It holds the drive that swings a prosthetic thumb. Datum: the upright swing axis; z = 0 in the worm's plane.

- Stands on a plate at z = -15, centred by a 13.56 mm pilot, 1.5 mm high. M3 screws come from below at (-9.2, -4.8) and (-4.3, 10.5).
- Worm along x at y = 9.5. It needs M9 × 0.5 from x = -9 to -4.2, 8.5 mm clear to x = 3.65, then a 5 mm bore.
- Wheel 13.4 mm, top at z = 1.7, with a 12.5 mm clutch below.
- An 11 mm bush from z = 1.95 to 6.9 carries up to 850 N and is pushed upward.
- The thumb's carrier, 11 mm wide, turns above z = 8; its 6.8 mm boss reaches down to z = 7.05. It must stop with its arm 4° and 72° from -y toward +x.
- Above z = 5.7 it passes a 15.8 mm opening. Below that, the palm shell leaves room for barely more than 7.5 mm from the axis on the +x side.
- The hand's back cover seats on it at y = 14.8. The cover's M2 screw enters there from +y at x = 1, z = -10.7.
- The catch torque is 2.5 N m. 300 a year.

Wheel, bush and pilot share one axis, so one bore from the foot makes them all. It is 13.6 mm up to z = 1.9, where it locates on the pilot and clears the wheel, then 11.02 mm for the bush. A lip with a 9.5 mm hole above takes the bush's upward push.

At 2.5 N m the worm is pushed with 2.5 / 0.006 = 417 N, so the part is milled from 7075-T6, and the worm's bore is cut across the solid block at y = 9.5.

Round the axis the outside is 15 mm, to pass the opening and, below it, the palm shell. This leaves only 0.7 mm round the wheel on the free side; round the bush it is 2 mm there. On the worm's side the worm's bore thins the bush's wall to 0.3 mm at z = 2.2 and 1 mm at z = 3.5. The seat above that carries the 850 N alone, at 850 / (11 × 3.4) = 23 MPa.

On the top face, at z = 7.7, a 2 mm high wall is left standing. The carrier meets it at both ends of its swing, so no stop pins are needed.

An ear holds one M3 thread, and the block holds the other and the M2.

The model, in build123d:

```python
"""Swing housing."""

import math
from build123d import *

BOND = 0.02  # room for retaining compound round a bearing
SLIP = 0.15  # play of a printed pocket, on each side
LEAD_IN = 0.3
PITCH = {1.6: 0.35, 2: 0.4, 3: 0.5, 4: 0.7}  # ISO 261 coarse threads
FINE = 0.5
THREAD_DEPTH = {1.6: 3.6, 2: 5.6, 3: 6.5}  # of blind holes
PLATE_TOP = 26
MODULE = 0.6
WORM_PD = 7
THRUST_D = 5
THRUST_SEAT = 3.65
CASE_TOP, CASE_FOOT, CASE_R = 6, -9, 5.3  # the metal round a worm
NUT_THREAD = 9
NUT_TAPPED = -4.2
WHEEL_TEETH = 20
FINGER_CENTRES = (WORM_PD + MODULE * WHEEL_TEETH) / 2
WHEEL_ROOM = 13.6
SWING_AXIS = (16, -5.5)
SWING_POSE = 55
SWING_RANGE = (-37, 31)
CARRIER_W = 11
STOP_WALL_H = 2
SWING_BEARING, SHOULDER = (5, 11, 5), 1.5  # journal, seat and room of the swing bush
SWING_MESH_Z, SWING_TOP, SWING_ROOF = 41, 7.7, 1.9  # heights count from the mesh
BEARING_TOP = SWING_ROOF + SWING_BEARING[2]
HOUSING_R, HOUSING_EAR, HOUSING_SCREWS = 7.5, 3, [(-9.2, -4.8), (-4.3, 10.5)]
HEEL_SCREWS = [(-17, 30.3), (17, 30.3)]  # into the frame's foot and the swing housing
CUT = Mode.SUBTRACT


def at_y(y):
    """Sketches read (x, z); lengths run to -Y, the palm side."""
    return Plane.XZ.offset(-y)


def at_z(z):
    return Plane.XY.offset(z)


def polar(r, degrees):
    return r * math.cos(math.radians(degrees)), r * math.sin(math.radians(degrees))


def corners(u0, u1, v0, v1):
    return [(u0, v0), (u1, v0), (u1, v1), (u0, v1)]


def bosses(plane, spots, d, length, mode=Mode.ADD):
    with BuildSketch(plane) as face:
        with Locations(*spots):
            Circle(d / 2)
    extrude(face.sketch, length, dir=plane.z_dir, mode=mode)


def holes(plane, spots, d, depth):
    bosses(plane, spots, d, depth, CUT)


def tapped(plane, spots, m, way=1):
    """Blind threads, drilled two pitches deeper."""
    holes(plane, spots, m, way * THREAD_DEPTH[m])
    holes(plane, spots, m - PITCH[m], way * (THREAD_DEPTH[m] + 2 * PITCH[m]))


def turned(profile, mode=Mode.ADD):
    """Revolves (diameter, z) corners about Z."""
    with BuildSketch(Plane.XZ) as face:
        Polygon(*[(d / 2, z) for d, z in profile], align=None)
    revolve(face.sketch, Axis.Z, mode=mode)


def strip(path, width):
    """A band with round ends along a path."""
    with BuildSketch() as band:
        for a, b in zip(path, path[1:]):
            SlotCenterPoint(((a[0] + b[0]) / 2, (a[1] + b[1]) / 2), b, width)
    return band.sketch


TO_X = Rot(0, 90, 0)


def worm_bore():
    """The room for worm, thrust bush and motor nut in a housing."""
    with BuildPart() as bore:
        turned([(0, CASE_FOOT), (NUT_THREAD, CASE_FOOT), (NUT_THREAD, NUT_TAPPED), (NUT_THREAD - FINE, NUT_TAPPED), (NUT_THREAD - FINE, THRUST_SEAT), (THRUST_D, THRUST_SEAT), (THRUST_D, 15), (0, 15)])
    return bore.part


foot, back, ear, seat = PLATE_TOP - SWING_MESH_Z, FINGER_CENTRES + CASE_R, HOUSING_SCREWS[0], SWING_BEARING[1] + BOND
with BuildPart() as housing:
    with BuildSketch(at_z(foot)) as plan:
        Polygon(*corners(CASE_FOOT, CASE_TOP, ear[1], back), align=None)
        fillet(plan.vertices(), 1)
        Circle(HOUSING_R)
        add(strip([ear, (0, HOUSING_EAR - HOUSING_R + 0.1)], 2 * HOUSING_EAR))
        Polygon(Vector(ear) + polar(HOUSING_EAR, 158), (0, 0), polar(HOUSING_R, 20), (CASE_TOP, 6.4), (CASE_FOOT, 3.6), align=None)
    extrude(amount=CASE_R - foot)
    bosses(at_z(0), [(0, 0)], 2 * HOUSING_R, SWING_TOP + STOP_WALL_H)
    with BuildSketch(at_z(SWING_TOP)):  # the wall that is left stops the carrier at both ends of its swing
        Circle(CARRIER_W / 2 + 2 * SLIP)
        for end in SWING_RANGE:
            Rectangle(CARRIER_W, 10, rotation=90 - SWING_POSE - end, align=(Align.CENTER, Align.MAX))
    extrude(amount=STOP_WALL_H, mode=CUT)
    turned([(0, foot), (WHEEL_ROOM + 2 * LEAD_IN, foot), (WHEEL_ROOM, foot + LEAD_IN), (WHEEL_ROOM, SWING_ROOF), (seat + 2 * LEAD_IN, SWING_ROOF), (seat, SWING_ROOF + LEAD_IN),
            (seat, BEARING_TOP), (0, BEARING_TOP)], CUT)
    holes(at_z(0), [(0, 0)], SWING_BEARING[1] - SHOULDER, SWING_TOP)
    add(Pos(0, FINGER_CENTRES, 0) * TO_X * worm_bore(), mode=CUT)
    tapped(at_z(foot), HOUSING_SCREWS, 3)
    tapped(at_y(back), [(HEEL_SCREWS[1][0] - SWING_AXIS[0], HEEL_SCREWS[1][1] - SWING_MESH_Z)], 2)

result = housing.part
```
